This member ties together the two end frames of a knock-down cart. Distances along it are from its middle.

- It butts between two 30 mm square uprights with axes at ±385 mm, so their facing sides are 740 mm apart.
- At each end a front and a rear clamp half lie flat across upright and member, which must be equally thick, 30 mm. The clamps also reach round it top and bottom at 30 mm.
- Each clamp has an M8 bolt 33 mm from the upright's axis, inside a loose steel sleeve 12 mm in diameter that takes the bolt's pull.
- Each half has two 45 degree conical dimples, 6 mm across at the base, 52 and 63 mm from the upright's axis. Tightening must draw the upright hard against the member's end.
- Bending at each end reaches 34 N m in the upright plane.
- The joint must conduct bare. Indoor, wiped with isopropanol.
- 1,800 a year.

The ends are the stops that keep the cart square, so this is tube sawn square to 740 mm: 30 x 30 x 1.2 in 304, polished and left bare so the joints conduct.

All holes go through the front and rear walls. The sleeve's hole is 12.5 mm wide at ±352 mm, on the bolt's axis. The dimples would sit at 333 and 322 mm, but their 6 mm holes are drilled at 332.7 and 321.7. Each is 0.3 mm further from the upright, so as the bolt closes the clamp the cones ride on the holes' rims and pull the upright onto the tube's end. The holes are drilled in a jig that stops on the nearer end, because 0.3 mm would be lost in the length tolerance of a 740 mm tube.

The holes lie at mid height, where bending in the upright plane hardly stresses the wall: 34 N m over about 1,210 mm³ is 28 MPa.

The part in build123d (millimetres):

```python
"""Cross tube."""

from build123d import *

LENGTH = 800
TUBE, TUBE_WALL, TUBE_R = 30, 1.2, 2
LEG_X = (LENGTH - TUBE) / 2
CROSS_L = LENGTH - 2 * TUBE
CLAMP_BOLT_X = 33
DIMPLE_XS = (52, 63)
DIMPLE_D = 6
DIMPLE_DRAW = 0.3  # the holes lie this much further from the leg, so the cones spring their rims
CLAMP_SLEEVE_D = 12
CROSS_HOLES = [(LEG_X - CLAMP_BOLT_X, CLAMP_SLEEVE_D + 0.5), *[(LEG_X - x - DIMPLE_DRAW, DIMPLE_D) for x in DIMPLE_XS]]


def tube_section(width=TUBE, height=TUBE, wall=TUBE_WALL):
    with BuildSketch() as section:
        RectangleRounded(width, height, TUBE_R)
        offset(amount=-wall, mode=Mode.SUBTRACT)
    return section.sketch


with BuildPart() as tube:
    with BuildSketch(Plane.YZ):
        add(tube_section())
    extrude(amount=CROSS_L / 2, both=True)
    for x, d in CROSS_HOLES:  # for the clamps' sleeves and dimples
        with Locations(Plane.XZ), GridLocations(2 * x, 0, 2, 1):
            Hole(d / 2)

result = tube.part
```
